This body is cylinder, jaw guide and mount of a 6 bar three-jaw gripper, 600 a year; heights start at its mounting face. A 79.9 mm piston works from 11.5 to 37.8 above a cap (81.7 mm flange, shoulder at 7) and 82 × 2.5 circlip at 3; its 18 mm stem needs a 20 × 6 bush at 38 and 24 × 3 seal at 45, and carries 13.4 mm arms, radius 30, from 50 to 74.5. Jaws at 60°, 180° and 300° have 28 × 12 feet from 56, 14 mm necks and 650 N 46 mm above their undersides; a 51.4 × 2 cover ends at 77 with M4 screws on a 40 mm circle; the plate has an 82 × 2.5 spigot, M6 screws on a 95 mm circle under or between the jaws, and 5 mm pins at 97.5° and 277.5°; air enters by two G1/8 ports, and four switches need slots 5.4 mm at the mouth, 6.5 inside, 8.4 deep.

Cylinder and jaw slots share one piece, so the jaws are placed directly from the bore. The switch slots are undercut and may run full length, so I start from extruded 6061-T6. At 106 mm across, the 6.5 mm screw holes keep 2.25 mm outside them and 4.25 mm to the bore, or 1.5 mm to the circlip's groove.

A wall from 37.8 to 49.5 parts air from grease. It holds bush and seal and stops the piston. The upper port feeds down through it by a 6.5 mm hole, so no seal crosses an inlet in service.

The T-slots are 14.06 mm wide at the neck and 12.06 mm high at the foot, giving about 0.06 mm of play. They are open at the rim, so jaws slide in from outside. The floor is relieved 0.5 mm under the middle of each foot, which leaves two bearing strips. Hard anodising gives bore and slots their wearing surface; the bore is then honed.

CAD program (CadQuery, mm):

```python
"""Body."""

import math
import cadquery as cq

PISTON_STROKE = 12.8
JAW_ANGLES = (60, 180, 300)
BOLT_ANGLES = (0, 120, 240)  # midway between the jaws
LEAD, HOLE_EDGE = 0.5, 0.3  # lead-in chamfers of bores, and of threads and pin holes
DRILL_POINT = 140
BODY_D, BODY_H = 106, 77
RIM_W, RIM_ANGLE = 6, 25  # shallow cone round the top
RIM_H = RIM_W * math.tan(math.radians(RIM_ANGLE))
GROOVE_SPREAD = 20  # a switch groove to each side of two of the bolt recesses
GROOVE_ANGLES = [a + side * GROOVE_SPREAD for a in BOLT_ANGLES[::2] for side in (-1, 1)]
GROOVE_MOUTH, GROOVE_W, GROOVE_DEPTH, GROOVE_LIP = 5.4, 6.5, 8.4, 4.2
GROOVE_MOUTH_R, GROOVE_CORNER_R = 0.5, 0.4
RECESS_W, RECESS_DEPTH = 11, 19  # for the heads of ISO 4762 M6 bolts
MOUNT_CIRCLE, MOUNT_HOLE = 95, 6.5
M6, M6_PITCH, M6_DEPTH, M6_DRILLED = 6, 1, 12, 15  # threads in the mounting face
PIN_D, PIN_DEPTH, PIN_SLOT_L = 5, 5, 6  # hole and slot for ISO 2338 pins
PIN_ANGLE = BOLT_ANGLES[1] - 22.5
BORE = 80
MOUTH_D, MOUTH_DEPTH = 82, 7  # centres the gripper and takes the cap's flange
BORE_LEAD = 0.8  # length of the 30 degree lead-ins for the seals and the bush
RING_Z, RING_GROOVE_D, RING_GROOVE_W = 3, 85.5, 2.65  # groove for DIN 472 82 x 2.5; the land is shorter than the standard's, as it carries only the air's 3 kN
ROD_HOLE = 18.4
BUSH_SEAT_DEPTH = 6.2  # the bush lies just above the piston's stop face
ROD_GROOVE_D, ROD_GROOVE_W, ROD_GROOVE_Z = 24, 3.3, 45
CHAMBER_D, CHAMBER_Z = 26, 49.5  # cam chamber
CHAMBER_ARM = 29  # centre of the round end of each of its arms
PORTS = {"open": (150, 13.5), "close": (90, 40.5)}  # angle and height
PORT_D = 9.728
PORT_CORE = 8.8
PORT_DEPTH, PORT_DRILLED, PASSAGE_D = 8, 9.5, 3
FEED_D, FEED_R = MOUNT_HOLE, 35.5  # leads the closing port's passage down through the dividing wall
FEED_TOP = PORTS["close"][1] + PASSAGE_D / 2 + 0.5
SPOT_D, SPOT_DEPTH = 17, 1  # takes the seal and the 14 mm hexagon of a push-in fitting
JAW_Z = 56
NECK_W = 14
FOOT_W, FOOT_H = 28, 12
GUIDE_PLAY, FOOT_SIDE_PLAY = 0.06, 0.4  # the neck's sides and the foot's top and bottom guide the jaw
SLOT_RELIEF = 0.5  # under the middle of the foot
NECK_SLOT_W, FOOT_SLOT_W = NECK_W + GUIDE_PLAY, FOOT_W + FOOT_SIDE_PLAY
SLOT_FLOOR, SLOT_ROOF = JAW_Z - GUIDE_PLAY / 2, JAW_Z + FOOT_H + GUIDE_PLAY / 2
RING_T = 2.5
BUSH_D = 20
CAP_Z, CAP_H = RING_Z + RING_T, 6
PISTON_Z = CAP_Z + CAP_H
PISTON_H = 13.5
BORE_TOP = PISTON_Z + PISTON_H + PISTON_STROKE
COVER_RECESS_D = 52
COVER_T = 2
SCREW_CIRCLE = 40
M4, M4_PITCH, M4_DEPTH, M4_DRILLED = 4, 0.7, 8.5, 10.5


def polar(radius, angle, z=0):
    return cq.Vector(radius * math.cos(math.radians(angle)), radius * math.sin(math.radians(angle)), z)


def around(tool, angles):
    """Copies of a tool, turned to these angles about the axis."""
    return cq.Workplane().newObject([tool.rotate((0, 0, 0), (0, 0, 1), a).val() for a in angles])


def turned(points, origin=(0, 0, 0)):
    """A profile of radius and height, revolved about the vertical through the origin."""
    return cq.Workplane("XZ", origin=origin).polyline(points).close().revolve(360, (0, 0, 0), (0, 1, 0))


def port_plane(angle, z):
    """The spot face of an air port, with z pointing out of the body."""
    return cq.Plane(origin=polar(BODY_D / 2 - SPOT_DEPTH, angle, z), xDir=(0, 0, 1), normal=polar(1, angle))


def tapped_hole(d, core, depth, drilled, point=DRILL_POINT):
    """What drill, countersink and tap take out, from z = 0 downward."""
    tip = drilled + core / 2 / math.tan(math.radians(point / 2))
    return turned([(0, 0), (0, -tip), (core / 2, -drilled), (core / 2, -depth), (d / 2, -depth), (d / 2, -HOLE_EDGE), (d / 2 + HOLE_EDGE, 0)])


def body_blank():
    """The extruded section, with its four undercut switch grooves."""
    rim, floor, lip = BODY_D / 2, BODY_D / 2 - GROOVE_DEPTH, BODY_D / 2 - GROOVE_LIP
    shoulder = lip - (GROOVE_W - GROOVE_MOUTH) / 2
    side = [(rim + 1, GROOVE_MOUTH / 2), (lip, GROOVE_MOUTH / 2), (shoulder, GROOVE_W / 2), (floor, GROOVE_W / 2)]
    groove = cq.Workplane().polyline(side + [(x, -y) for x, y in side[::-1]]).close().extrude(BODY_H)

    def radius(edge):
        return math.hypot(edge.Center().x, edge.Center().y)

    blank = cq.Workplane().circle(rim).extrude(BODY_H).cut(around(groove, GROOVE_ANGLES))
    blank = blank.edges("|Z").filter(lambda e: abs(radius(e) - rim) < 0.01 and abs(e.Center().y) > 0.01).fillet(GROOVE_MOUTH_R)
    return blank.edges("|Z").filter(lambda e: radius(e) < floor + 1).fillet(GROOVE_CORNER_R)


def body_bore():
    """Radius and height along the cylinder, from the mounting face to the cam chamber."""
    mouth, bore, seat, rod, flare = MOUTH_D / 2, BORE / 2, BUSH_D / 2, ROD_HOLE / 2, BORE_LEAD * math.tan(math.radians(30))
    return [(mouth + LEAD, 0), (mouth, LEAD), (mouth, MOUTH_DEPTH), (bore + flare, MOUTH_DEPTH), (bore, MOUTH_DEPTH + BORE_LEAD), (bore, BORE_TOP),
            (seat + flare, BORE_TOP), (seat, BORE_TOP + BORE_LEAD), (seat, BORE_TOP + BUSH_SEAT_DEPTH), (rod, BORE_TOP + BUSH_SEAT_DEPTH), (rod, CHAMBER_Z - HOLE_EDGE)]


def body_chamber():
    """Radius and height along the cover's recess and the cam chamber, from the top down to the stem hole."""
    recess, chamber, seat = COVER_RECESS_D / 2, CHAMBER_D / 2, BODY_H - COVER_T
    return [(recess, BODY_H), (recess, seat), (chamber + LEAD, seat), (chamber, seat - LEAD), (chamber, CHAMBER_Z), (ROD_HOLE / 2 + HOLE_EDGE, CHAMBER_Z)]


mount_thread = tapped_hole(M6, M6 - M6_PITCH, M6_DEPTH, M6_DRILLED)
cover_thread = tapped_hole(M4, M4 - M4_PITCH, M4_DEPTH, M4_DRILLED)
port_thread = tapped_hole(PORT_D, PORT_CORE, PORT_DEPTH, PORT_DRILLED, point=180)
rim = BODY_D / 2
body = body_blank()

# Turned: the top cone, the bores and their grooves
body = body.cut(turned([(rim - RIM_W, BODY_H), (rim + RIM_W, BODY_H - 2 * RIM_H), (rim + RIM_W, BODY_H)]))
body = body.cut(turned([(0, 0), *body_bore(), *body_chamber()[::-1], (0, BODY_H)]))
body = body.cut(cq.Workplane(origin=(0, 0, RING_Z)).circle(RING_GROOVE_D / 2).extrude(RING_GROOVE_W))
body = body.cut(cq.Workplane(origin=(0, 0, ROD_GROOVE_Z)).circle(ROD_GROOVE_D / 2).extrude(ROD_GROOVE_W))

# T-slots for the jaws; the neck's slot runs on below the floor as a relief
neck_slot = cq.Workplane(origin=(0, 0, JAW_Z - SLOT_RELIEF)).box(BODY_D, NECK_SLOT_W, BODY_H, centered=(False, True, False))
foot_slot = cq.Workplane(origin=(0, 0, SLOT_FLOOR)).box(BODY_D, FOOT_SLOT_W, SLOT_ROOF - SLOT_FLOOR, centered=(False, True, False))
body = body.cut(around(neck_slot, JAW_ANGLES)).cut(around(foot_slot, JAW_ANGLES))

# Room for the cam's arms under the slots
arm = cq.Workplane(origin=(CHAMBER_ARM / 2, 0, CHAMBER_Z)).slot2D(CHAMBER_ARM + NECK_SLOT_W, NECK_SLOT_W).extrude(JAW_Z - CHAMBER_Z)
body = body.cut(around(arm, JAW_ANGLES))

# Bolt recesses and through holes
recess = cq.Workplane(origin=((MOUNT_CIRCLE + RECESS_W) / 2, 0, BODY_H)).slot2D(2 * RECESS_W, RECESS_W).extrude(-RECESS_DEPTH)
bolt_hole = cq.Workplane(origin=(MOUNT_CIRCLE / 2, 0, 0)).circle(MOUNT_HOLE / 2).extrude(BODY_H)
body = body.cut(around(recess, BOLT_ANGLES)).cut(around(bolt_hole, BOLT_ANGLES))

# Threads for the cover
body = body.cut(around(cover_thread.translate((SCREW_CIRCLE / 2, 0, BODY_H - COVER_T)), BOLT_ANGLES))

# Mounting face: threads, pin hole and pin slot
mount_thread = mount_thread.rotate((0, 0, 0), (1, 0, 0), 180).translate((MOUNT_CIRCLE / 2, 0, 0))
body = body.cut(around(mount_thread, JAW_ANGLES))
pin_hole, pin_slot = polar(MOUNT_CIRCLE / 2, PIN_ANGLE), polar(MOUNT_CIRCLE / 2, PIN_ANGLE + 180)
body = body.cut(cq.Workplane(origin=pin_hole.toTuple()).circle(PIN_D / 2).extrude(PIN_DEPTH))
body = body.cut(cq.Workplane(origin=pin_slot.toTuple()).slot2D(PIN_SLOT_L, PIN_D, PIN_ANGLE).extrude(PIN_DEPTH))
body = (
    body.faces("<Z").edges()
    .filter(lambda e: min((e.Center() - pin).Length for pin in (pin_hole, pin_slot)) < PIN_SLOT_L / 2)
    .chamfer(HOLE_EDGE)
)

# Air ports: spot face, thread and passage
port = (
    cq.Workplane().circle(SPOT_D / 2).extrude(2 * SPOT_DEPTH)
    .union(port_thread)
    .union(cq.Workplane().circle(PASSAGE_D / 2).extrude(-(rim - SPOT_DEPTH - FEED_R)))
)
for angle, z in PORTS.values():
    body = body.cut(cq.Workplane(obj=port.val().moved(port_plane(angle, z).location)))
feed = turned(
    [(0, BORE_TOP), (FEED_D / 2, BORE_TOP), (FEED_D / 2, FEED_TOP), (0, FEED_TOP + FEED_D / 2 / math.tan(math.radians(DRILL_POINT / 2)))],
    origin=polar(FEED_R, PORTS["close"][0]).toTuple(),
)
body = body.cut(feed)

result = body
```
